- Job: stiffen a tall door skin of 1.5 mm steel from behind, and hold the lead of the door's interlock where it leaves the door.
- Datum: the skin's lower left corner, seen from outside. The skin is 545 × 1,498.
- Left: a jamb lip covers the skin's back as far as 22. Right: a post stands behind it from 520 on.
- Air slots in the skin reach up to 144 and must stay open.
- A pane 4 thick lies on the skin's back, from 141 to 429 across and 751 to 1,342 up.
- A latch body of 21 passes through at (57, 857).
- The lead is tied at (421, 394), about 30 behind the skin.
- The door hangs on two hinges and is swung by hand, so spare weight is unwelcome.
- One to a machine, 60 a year, in a clean enclosure.

Bending stiffness grows with the cube of thickness, so a 4 mm plate is (4/1.5)³ = 19 times as stiff as the skin. I laser-cut the frame from S235 and weld it on flat.

It measures 485 × 1,268 and stays 6 clear of the jamb lip, 7 clear of the post and 30 above the air slots. The window opening leaves 4 round the pane. A second opening, 345 × 360, takes out about 3.9 kg below it. The narrowest bar, to the left of this opening, is still 60. A 30 mm hole clears the latch.

For the lead, a tab 40 wide grows from the lower opening's edge and is bent back to 30.5 behind the skin. A tie goes through its 6 mm hole, 7 from the tip. So the tab costs one bend and no extra piece.

CAD program (FreeCAD, mm):

```python
"""Door frame, seen from outside: x to the right, y up, z outward from the skin's outer face. The skin's lower left corner is at (116, 26, 0)."""

import math

import FreeCAD as App
import Part
from FreeCAD import Vector

OUT = Vector(1, 0, 0)
RIGHT = Vector(0, 1, 0)
PANEL = 1.5

REAR_WALL, HALF_LENGTH, REAR_HALF, BEVEL_X = 1240, 1182, 540, 1490
SEAM_Z = 1528
CORNER_T = 4
CORNER_LEG = 52
WIDTH = math.dist((REAR_WALL, -REAR_HALF), (BEVEL_X, -HALF_LENGTH))
DOOR_LEFT = 116
DOOR_WINDOW = (265, 537, 785, 1360)
DOOR_LATCH_AT = (173, 883)
PANE_LAP = 8

TIE_D = 6
TIE_EDGE = 7
DOOR_TIE = Vector(537, 420, -32)


def block(x0, x1, y0, y1, z0, z1, r):
    """A box with its upright edges rounded."""
    box = Part.makeBox(x1 - x0, y1 - y0, z1 - z0, Vector(x0, y0, z0))
    return box.makeFillet(r, [e for e in box.Edges if e.BoundBox.ZLength > 1])


def bent_tab(x0, x1, top, tip, y0, y1, t):
    """A sheet that runs from x1 back to x0 and bends down to the tip, with an inside radius of t."""
    centre = Vector(x0 + 2 * t, y0, top - 2 * t)
    middle = Vector(-math.sqrt(0.5), 0, math.sqrt(0.5))
    a = Vector(x1, y0, top)
    b = Vector(centre.x, y0, top)
    c = Vector(x0, y0, centre.z)
    d = Vector(x0, y0, tip)
    e = Vector(x0 + t, y0, tip)
    f = Vector(x0 + t, y0, centre.z)
    g = Vector(centre.x, y0, top - t)
    h = Vector(x1, y0, top - t)
    edges = [
        Part.LineSegment(a, b).toShape(),
        Part.Arc(b, centre + middle * (2 * t), c).toShape(),
        Part.LineSegment(c, d).toShape(),
        Part.LineSegment(d, e).toShape(),
        Part.LineSegment(e, f).toShape(),
        Part.Arc(f, centre + middle * t, g).toShape(),
        Part.LineSegment(g, h).toShape(),
        Part.LineSegment(h, a).toShape(),
    ]
    return Part.Face(Part.Wire(edges)).extrude(RIGHT * (y1 - y0))


left, right = DOOR_LEFT + 28, WIDTH - CORNER_LEG - 8
u, v, tip = DOOR_TIE
back = -PANEL - CORNER_T

frame = block(left, right, 200, SEAM_Z - 60, back, -PANEL, 6)

u0, u1, v0, v1 = DOOR_WINDOW
lap = PANE_LAP + 4
window = block(u0 - lap, u1 + lap, v0 - lap, v1 + lap, back - 1, -PANEL + 1, 8)
opening = block(left + 60, right - 80, 340, 700, back - 1, -PANEL + 1, 20)
latch = Part.makeCylinder(15, CORNER_T + 2, Vector(*DOOR_LATCH_AT, back - 1))
frame = frame.cut([window, opening, latch])

# the interlock's lead is tied to this tab
tab = bent_tab(u - CORNER_T / 2, right - 74, -PANEL, tip, v - 20, v + 20, CORNER_T)
frame = frame.fuse(tab).removeSplitter()
tie_hole = Part.makeCylinder(TIE_D / 2, CORNER_T + 2, Vector(u - CORNER_T / 2 - 1, v, tip + TIE_EDGE), OUT)
frame = frame.cut(tie_hole)

result = frame
Part.show(result)
```
